Door frames and crutches scrape the outside of an exoskeleton's thighs. The white painted shell there needs a scuff panel that can be replaced alone. Left side, 60 a year.

x runs outward, y is fore and aft, z is up from the hip axis.
- The shell's outer face is flat for 15 mm either side of the middle. Cubic curves, with handles 0.72 of the way to the corner, then lead back to its flanks.
- Face x, and flank x and y: 320, 255, ±63 at z = -75; 327, 268, ±57 at -150; 328, 272, ±55 at -188; 326, 277, ±51 at -237; 323, 280, ±51 at -275.
- Above z = -75 the face falls back smoothly to x = 312 at -35.
- A round cap of 51 mm radius sits on the hip axis, its face at x = 331. The panel must not stand out beyond it.
- No holes in the shell.

The panel has to follow a surface that curves both ways, at sixty a year. Printing in nylon powder gives that shape without a tool, and PA12 is tough enough to be scraped. Paint gives it a dark finish.

It is a skin about 1.5 mm thick. Its back is the shell's own surface moved out by 0.05 mm, which leaves room for a film of glue, so the shell needs no holes. Its face is the same surface moved out by 1.6 mm. At the shell's fullest point that is x = 329.6, still inside the cap's face.

Seen from the side it is a long tapering tongue, about 69 mm wide at the top and rounded to 18 mm radius at the bottom, at z = -273. That covers the part of the thigh that stands out furthest. The upper edge is a hollow arc of 52 mm radius, which leaves an even 1 mm gap round the cap.

CAD program (CadQuery, mm):

```python
"""Thigh panel left. The dark scuff panel that stands proud of the outer shell."""

import math
import cadquery as cq


def polar(r, angle, centre=(0, 0)):
    return centre[0] + r * math.cos(math.radians(angle)), centre[1] + r * math.sin(math.radians(angle))


THIGH_ROWS = [(0, 225, 301, 75, 4, 232), (-35, 225, 312, 69, 10, 240), (-75, 225, 320, 63, 22, 255), (-150, 219, 327, 57, 22, 268),
              (-172, 221, 328, 56, 18, 270), (-188, 236, 328, 55, 12, 272), (-205, 244, 328, 53, 6, 274), (-237, 244, 326, 51, 5, 277),
              (-275, 244, 323, 51, 5, 280), (-320, 244, 318, 51, 5, 283)]
CROWN_FLAT, CROWN_FULLNESS = 15, 0.72
HIP_CAP_R = 51


def thigh_row(z):
    """The section's sizes at z, on curves through the rows that never overshoot them."""
    rates = [[(v - u) / (b[0] - a[0]) for u, v in zip(a, b)] for a, b in zip(THIGH_ROWS, THIGH_ROWS[1:])]
    slopes = [[0] * 6, *([2 * p * q / (p + q) if p * q > 0 else 0 for p, q in zip(a, b)] for a, b in zip(rates, rates[1:])), rates[-1]]
    k = min(sum(row[0] > z for row in THIGH_ROWS[1:]), len(rates) - 1)
    step = THIGH_ROWS[k + 1][0] - THIGH_ROWS[k][0]
    t = (z - THIGH_ROWS[k][0]) / step
    return [(1 + 2 * t) * (1 - t) ** 2 * a + t * (1 - t) ** 2 * step * p + t * t * (3 - 2 * t) * b + t * t * (t - 1) * step * q
            for a, b, p, q in zip(THIGH_ROWS[k], THIGH_ROWS[k + 1], slopes[k], slopes[k + 1])][1:]


def thigh_section(z, inset):
    inner, outer, half, corner, crown = thigh_row(z)
    x0, x1, y = inner + inset * math.hypot(1, thigh_row(z - 1)[0] - inner), outer - inset, half - inset
    shoulder = CROWN_FLAT + CROWN_FULLNESS * (y - CROWN_FLAT)
    bulge = crown + CROWN_FULLNESS * (x1 - crown)
    return (
        cq.Workplane("XY", origin=(0, 0, z))
        .moveTo(x0, corner - half)
        .lineTo(x0, half - corner)
        .bezier([(x0, y), (inner + corner, y)], includeCurrent=True)
        .lineTo(crown, y)
        .bezier([(bulge, y), (x1, shoulder), (x1, CROWN_FLAT)], includeCurrent=True)
        .lineTo(x1, -CROWN_FLAT)
        .bezier([(x1, -shoulder), (bulge, -y), (crown, -y)], includeCurrent=True)
        .lineTo(inner + corner, -y)
        .bezier([(x0, -y), (x0, corner - half)], includeCurrent=True)
        .wire()
        .val()
    )


def thigh_skin(inset):
    """A loft down the thigh."""
    sections = [thigh_section(z, inset) for z in range(0, THIGH_ROWS[-1][0] - 1, -10)]
    return cq.Workplane(obj=cq.Solid.makeLoft(sections))


def thigh_panel():
    top, bottom, top_r, bottom_r = -20, -255, 36, 18
    lean = -math.degrees(math.asin((top_r - bottom_r) / (top - bottom)))
    y0, z0 = polar(top_r, lean, (0, top))
    y1, z1 = polar(bottom_r, lean, (0, bottom))
    plane = cq.Workplane("YZ", origin=(295, 0, 0))
    panel = (
        plane.moveTo(-y0, z0)
        .lineTo(-y1, z1)
        .threePointArc((0, bottom - bottom_r), (y1, z1))
        .lineTo(y0, z0)
        .close()
        .extrude(340 - 295)
    )
    hip_cap = cq.Workplane("YZ", origin=(295, 0, 0)).circle(HIP_CAP_R + 1).extrude(340 - 295)
    return panel.cut(hip_cap).intersect(thigh_skin(-1.6)).cut(thigh_skin(-0.05))


result = thigh_panel()
```
